The inlet of a jar pump ends too high to reach the last of the sauce, and this piece extends it downwards. It pushes on to a vertical spigot 10.2 mm across and 8 mm long, with a barb of 10.7 mm 6 mm below a 12 mm shoulder, and that shoulder lies 19.3 mm above the jar's flat floor. The whole opening must lie within 8 mm of the floor without the floor being able to close it; it carries smooth sauce at up to 70 °C under light suction, is washed daily, and is needed 50,000 times a year.

The piece must stretch over a barb, so it is soft: LDPE tube, 12 mm outside with a 1 mm wall. Its 10 mm bore is 0.2 mm under the spigot and stretches by 7% over the barb, which holds it without a clip. The outside is flush with the shoulder.

Extruded tube cut to length needs no mould. It is 15 mm long on its axis, and the foot is cut at 15°. The opening therefore runs from 2.7 to 5.9 mm above the floor. Should the tube be pushed down on to the floor, only the tip of the slant touches and the rest stays open.

The model, in CadQuery:

```python
"""Dip tube. Hangs down from the spigot's shoulder at z = 0; the jar's floor is at z = -19.3.
Ends on a slant, its tip 2.7 above the floor"""

import cadquery as cq

TUBE_D, TUBE_WALL, TUBE_L, TUBE_SLANT = 12, 1, 15, 15

below_slant = (
    cq.Workplane("XY", origin=(0, 0, -TUBE_L))
    .transformed(rotate=(0, -TUBE_SLANT, 0))
    .rect(3 * TUBE_D, 3 * TUBE_D)
    .extrude(-2 * TUBE_D)
)

tube = (
    cq.Workplane("XY")
    .circle(TUBE_D / 2)
    .circle(TUBE_D / 2 - TUBE_WALL)
    .extrude(-TUBE_L - TUBE_D)
    .cut(below_slant)
)

result = tube
```
